This plate is the left wall of a 160 A breaker's switching mechanism. Positions are in mm from the breaker's centre (plus towards the line end) and from the panel.

Pins with 3 mm ends sit at 18/50, -18.5/33, -13.6/66.9 and 16.8/58, and the lever's stud at 0.5/35. Pin shoulders set the inner face 14 from the mid-plane; the lever's leg runs outside, from 15.7. The one-piece trip bar has a 4 mm journal at -32/48 between wider parts, pressed towards the load end. A 14 mm square crossbar passes through, turning 24° about -8/20.

Pedestals 13 from the panel carry the plate. M3 screws come from behind at -23.5 and 22.5, 8 from the mid-plane. Bare copper braids flex close above there.

The lever presses 180 N on its stud. A hand may push 120 N, 98 from the panel. We build 200,000 a year.

One stamping has to place five pins, a bearing and two feet, so I make it in a progressive die from 1.5 mm S355 and zinc plate it. That thickness leaves 0.2 mm to the lever's leg. At the stud's hole the pressure is 180/(3 x 1.5) = 40 MPa.

The trip bar's wider parts could not pass through a closed hole. Its bearing is therefore a hook, open towards the panel, and the bar's own load keeps the journal in it.

Between the legs an arch rises to 30.5 mm from the panel. The crossbar's corners, 9.9 mm from its axis, stay below 29.9 mm.

The feet are bent inwards over the screws. A hand on the handle tips the frame with 120 x 85/46 = 222 N, or 111 N for each plate's screw. Bare sheet would give an M3 thread three turns, so drawn collars lengthen it to 2.8 mm, over five turns. The feet's ends are rounded to 4 mm radius so that no corner frays a braid.

The model, in CadQuery:

```python
"""Left side plate."""

import math
import cadquery as cq

WIDTH = 107
LENGTH = 165
SEAM = 48
FACE = 79
FOOT_Z = 13
SHEET = 1.5
PIN = 3
FRAME_X = 14
FOOT_X = 8
FOOT_Y = (-23.5, 22.5)
FOOT_L = 9
FOOT_END = 4.3
FOOT_R = 4
FOOT_COLLAR = 1.3
LEVER_AT = 0.5 + 35j
CRADLE_AT = 18 + 50j
LATCH_AT = -18.5 + 33j
KICKER_AT = 16.8 + 58j
LINK_EYE, STOP_EYE = -15 + 6j, -35 + 7.5j  # from the cradle's pivot
THROW = 16
TRIP_AT = -32 + SEAM * 1j


def turned(point, angle):
    return point * complex(math.cos(math.radians(angle)), math.sin(math.radians(angle)))


def yz(point):
    return point.real, point.imag


STOP_AT = CRADLE_AT + turned(STOP_EYE, -THROW)
STAYS = (CRADLE_AT, LATCH_AT, STOP_AT, KICKER_AT)
BAR_HOOK = [(*yz(TRIP_AT + point), r) for point, r in (  # the trip bar's bearing; latch and spring press the journal into it
    (9 + 2j, 2), (-2 + 2j, 1.99), (-2 - 0.85j, 2), (-1 - 1.85j, 0.5), (-2.5 - 3.5j, 1), (-6.5 - 3.5j, 2), (-6.5 + 7j, 4), (10.5 + 9j, 2))]
SIDE_PLATE = [(FOOT_Y[0] - FOOT_L / 2, 26, 3), (-23, 42, 5), *BAR_HOOK, (-21, 62, 5), (-16, 71, 3.5), (-9.7, 71, 3.7),
              (-9.7, 64.3, 3), (-15, 60.5, 2), (-15, 54.5, 2.5), (12.6, 54.5, 2), (12.6, 62.2, 4), (22.5, 62.2, 4), (22.5, 28, 3),
              (FOOT_Y[1] + FOOT_L / 2, 21, 3)]
FRAME_ARCH = [(FOOT_Y[1] - FOOT_L / 2, 30.5, 4), (-12, 30.5, 4), (FOOT_Y[0] + FOOT_L / 2, 24, 4)]


def side_outline(z):
    """A side plate with its two legs running down to z."""
    corners = [(SIDE_PLATE[0][0], z, 0), *SIDE_PLATE, (SIDE_PLATE[-1][0], z, 0),
               (FRAME_ARCH[0][0], z, 0), *FRAME_ARCH, (FRAME_ARCH[-1][0], z, 0)]
    sketch = cq.Sketch().polygon([corner[:2] for corner in corners + corners[:1]])
    for x, y, r in corners:
        if r:
            sketch = sketch.reset().vertices(cq.selectors.NearestToPointSelector((x, y, 0))).fillet(r)
    return sketch.reset()


FRAME_HOLES = [yz(point) for point in (*STAYS, LEVER_AT)]

inside, outside = -FRAME_X, -FRAME_X - SHEET
top = FOOT_Z + SHEET  # of the foot
bend = 2 * SHEET  # outer radius

# Sheet bent to an inner radius of one thickness
sheet = (
    cq.Workplane("XZ")
    .moveTo(-FOOT_END, FOOT_Z)
    .lineTo(outside + bend, FOOT_Z)
    .tangentArcPoint((outside, FOOT_Z + bend), relative=False)
    .lineTo(outside, FACE)
    .lineTo(inside, FACE)
    .lineTo(inside, top + SHEET)
    .tangentArcPoint((inside + SHEET, top), relative=False)
    .lineTo(-FOOT_END, top)
    .close()
    .extrude(LENGTH / 2, both=True)
)

outline = cq.Workplane("YZ").placeSketch(side_outline(0)).extrude(-WIDTH / 2)
holes = cq.Workplane("YZ").pushPoints(FRAME_HOLES).circle((PIN + 0.1) / 2).extrude(-WIDTH / 2)

piece = sheet.intersect(outline).cut(holes)
piece = piece.edges("|Z").edges(">X").fillet(FOOT_R)  # no corner meets a braid

# collars, tapped M3
feet = [(-FOOT_X, y) for y in FOOT_Y]
collars = cq.Workplane("XY", origin=(0, 0, top)).pushPoints(feet).circle((3 + SHEET) / 2).extrude(FOOT_COLLAR)
taps = (
    cq.Workplane("XY", origin=(0, 0, FOOT_Z - 1))
    .pushPoints(feet)
    .circle(3 / 2)
    .extrude(SHEET + FOOT_COLLAR + 2)
)

result = piece.union(collars).cut(taps)
```
